The outer skin of a combat robot's armour is held by M6 × 12 screws driven from outside, and this piece receives one of them. It sits in a 25.4 square 6061 frame tube with 12 mm holes through both walls; outward from the tube's outer face come a 3 mm sheet, a loose 6.35 layer, both with holes of 13 or more, and then the 2 mm skin, which must be clamped without squeezing the loose layer. Allow for a 1,000 N pull on one screw when an opponent catches the skin's edge; twenty are needed a year.

To spare the loose layer, the skin has to land on metal. The boss therefore runs from the tube's inner face to the outer face of that layer: 25.4 + 3 + 6.35 = 34.75 long. The screw clamps the skin against its end.

It is turned from 6061 bar, which welds to the tube, and is 11.9 in diameter to slide through the 12 mm holes. The weld goes on the tube's inner face, away from the armour. Chamfers of 0.25 ease it in.

A 5 mm bore runs right through and is the tapping size for M6. The outer end is tapped 14 deep, and only after welding, so that the heat can't distort the thread. The screw engages 10 mm. At 1,000 N the thread shears at about 1,000 / (π × 6 × 10 × 0.75) = 7 MPa.

The part in FreeCAD (millimetres):

```python
"""Armour boss."""

import FreeCAD as App
import Part
from FreeCAD import Vector

TUBE = 25.4
INNER = 3
MIDDLE = 6.35
BOSS_D = 11.9
BOSS_THREAD = 14
BOSS_DRILL = 5
BOSS_L = TUBE + INNER + MIDDLE
EDGE = 0.5  # twice this boss's lead-in chamfers


def bush(outside, bore, length, edge=EDGE):
    part = Part.makeCylinder(outside / 2, length).cut(Part.makeCylinder(bore / 2, length))
    if edge:
        part = part.makeChamfer(edge, [e for e in part.Edges if isinstance(e.Curve, Part.Circle)])
    return part


boss = bush(BOSS_D, BOSS_DRILL, BOSS_L, EDGE / 2)
boss = boss.cut(
    Part.makeCylinder(6 / 2, BOSS_THREAD, Vector(0, 0, BOSS_L), Vector(0, 0, -1))
)  # M6, tapped after welding

result = boss
Part.show(result)
```
